- Holds the lower row of 19 contacts in a card connector and carries the upper carrier.
- Coordinates in mm: x from the mid-plane, y rearward, z up from the housing's underside.
- Contacts: pitch 0.6, strip 0.25 thick, level at z 2.95, free ahead of y 1.8, legs dropping at y 3.2. Pairs 2-3, 5-6, 14-15 and 17-18 need 100 ohm.
- Housing: floor at z 2.05, made of a sill ending at y 2.4 and rails outside x ±5.65. Walls 11.9 apart at y 6.7, closing 0.5° a side forward; their lower edges are at z 1.65. Stops face rearward at y 1.6, x ±5.8 to ±6.7.
- Upper carrier: sits at z 3.5. Two hexagonal posts, 1.03 across corners and 0.9 long, at x ±3.6, y 4.1. Its rear wall starts at y 5.25, and its legs drop at y 5.75.
- Loads: 20 N rearward, 30 N forward; 7 N down at y -3.3.
- 260 °C reflow. 500,000 a year.

The row has to come out of the mould already spaced and clamped, so I mould PPS-GF40 round the contacts while they are still on their strip. The deck runs from y = 1.8 to 5.1 and from the floor to z = 3.5. Its front edge lies on the sill, which takes the contacts' downward push.

The deck is 0.01 mm wider than the room and follows the walls' taper. Long side lead-ins keep the walls from squeezing the front part, where a 0.4 mm air window separates each fast pair. A floor of resin 0.4 mm thick ties each window together.

Behind the legs, a 0.9 mm web at each side passes down inside the rail and turns out under it to a cheek. The cheeks close the housing's sides and butt on its stops at y = 1.6. The post holes are round, 1.0 mm across and 1.0 mm deep, so only the posts' corners bite.

The model, in CadQuery:

```python
"""Lower carrier."""

from math import radians, tan
import cadquery as cq

PITCH = 0.6
COUNT = 19
SLOT_Z = 3.7
DRAFT = 0.5
PLAY = 0.1
BLOCK_W = 13.5
BLOCK_D = 6.7
BLOCK_H = 7.0
FOOT_L = 1.6
RELIEF_W = 11.6
LEAD_IN = 0.15
COMB_END = -0.8
ROOM_W = 11.9
FLOOR_Z = 2.05
RAIL_GAP = 11.3
STRIP_T, BEND_R, BEAM_W = 0.25, 0.75, 0.4
TIP_W = 0.2
LOWER_LEG_Y = 3.2
ROW_GAP = 1.5
WAIST_W, TAPER_L = 0.2, 0.5  # inside the carrier
CHEEK_W = 13.4
CHEEK_H = 1.5
NOTCH = 0.15
ROOT_Y, DECK_END, SPLIT_Z = 1.8, 5.1, 3.5
SIDE_FIT = 0.01
LEG_COVER, WEB_T = 0.5, 0.9
HOLE_D, POST_L, POST_X, POST_Y = 1.0, 0.9, 3.6, 4.1
PAIRS = (1, 4, 13, 16)  # the first contact of each high-speed pair, counted from 0
WINDOW_LAP = 0.25  # a window runs on past the legs' middle
BRIDGE_Y, BRIDGE_L = 3.9, 0.4  # where the side lead-ins end, and the thickness of the resin that lies under each window and holds the pair apart
ROW = [(k - (COUNT - 1) / 2) * PITCH for k in range(COUNT)]
WIDTHS = [(TIP_W, COMB_END), (BEAM_W, ROOT_Y), (WAIST_W, ROOT_Y + TAPER_L)]
POSTS = [(x, POST_Y) for x in (-POST_X, POST_X)]


def slab(width, y0, y1, z0, z1):
    """A box that is centred across the connector."""
    return cq.Workplane("XY", origin=(0, y0, z0)).box(width, y1 - y0, z1 - z0, centered=(True, False, False))


def symmetric(half, z0, z1):
    """A prism whose plan has the corners (x, y) and their mirror images."""
    points = half + [(-x, y) for x, y in reversed(half)]
    return cq.Workplane("XY", origin=(0, 0, z0)).polyline(points).close().extrude(z1 - z0)


def make_contact():
    """The run and the leg of a lower contact, as far as they lie in the carrier."""
    run_z = SLOT_Z - ROW_GAP / 2
    outer_r = BEND_R + STRIP_T
    strip = (
        cq.Workplane("YZ")
        .moveTo(COMB_END, run_z - STRIP_T / 2)
        .lineTo(LOWER_LEG_Y - STRIP_T / 2 - BEND_R, run_z - STRIP_T / 2)
        .tangentArcPoint((BEND_R, -BEND_R))
        .lineTo(LOWER_LEG_Y - STRIP_T / 2, 0)
        .lineTo(LOWER_LEG_Y + STRIP_T / 2, 0)
        .lineTo(LOWER_LEG_Y + STRIP_T / 2, run_z + STRIP_T / 2 - outer_r)
        .tangentArcPoint((-outer_r, outer_r))
        .lineTo(COMB_END, run_z + STRIP_T / 2)
        .close()
        .extrude(BEAM_W, both=True)
    )
    # Narrow where resin lies beside it, in the carrier and at its tip in the housing, and wide in air, for a pair's impedance; the beam's taper evens its stress
    edge = [*WIDTHS, (WAIST_W, BLOCK_D)]
    return strip.intersect(symmetric([(w / 2, y) for w, y in edge], 0, BLOCK_H))


def side_x(y):
    """Half the deck's width at y. It has the room's draft, so that it enters freely on the rails and seats tight."""
    return (ROOM_W + SIDE_FIT) / 2 - (BLOCK_D - y) * tan(radians(DRAFT))


# Deck, and at each side a web that passes inside the rail and turns out under it
# Lead-ins; those at the sides are long, so that the walls do not squeeze the open windows
carrier = (
    symmetric(
        [(side_x(ROOT_Y) - PLAY, ROOT_Y), (side_x(BRIDGE_Y), BRIDGE_Y), (side_x(DECK_END), DECK_END)],
        FLOOR_Z,
        SPLIT_Z,
    )
    .faces("<Y")
    .edges("<Z")
    .chamfer(LEAD_IN)
)

# Air between the two contacts of each high-speed pair, which keeps it near 100 ohm inside a carrier
window = slab(PITCH - WAIST_W, ROOT_Y, LOWER_LEG_Y + WINDOW_LAP, FLOOR_Z + BRIDGE_L, BLOCK_H)
for k in PAIRS:
    carrier = carrier.cut(window.translate((ROW[k] + PITCH / 2, 0, 0)))

web_y = LOWER_LEG_Y + LEG_COVER
webs = (
    slab(RAIL_GAP - PLAY, web_y, DECK_END, 0, FLOOR_Z)
    .union(slab(RELIEF_W, web_y, DECK_END, 0, CHEEK_H))
    .cut(slab(RAIL_GAP - PLAY - 2 * WEB_T, web_y, DECK_END, 0, FLOOR_Z))
)
carrier = carrier.union(webs)

# Cheeks that close the housing's sides and butt on its feet
cheek = (
    cq.Workplane("YZ", origin=(RELIEF_W / 2, 0, 0))
    .moveTo(FOOT_L, 0)
    .rect(BLOCK_D - FOOT_L, CHEEK_H, centered=False)
    .extrude((CHEEK_W - RELIEF_W) / 2)
    .edges(">Y and >Z")
    .chamfer(NOTCH)
)
carrier = carrier.union(cheek).union(cheek.mirror("YZ"))

# Holes for the upper carrier's posts
holes = (
    cq.Workplane("XY", origin=(0, 0, SPLIT_Z))
    .pushPoints(POSTS)
    .circle(HOLE_D / 2)
    .extrude(-POST_L - PLAY)
)
carrier = carrier.cut(holes)

contact = make_contact()
for x in ROW:
    carrier = carrier.cut(contact.translate((x, 0, 0)))

result = carrier
```
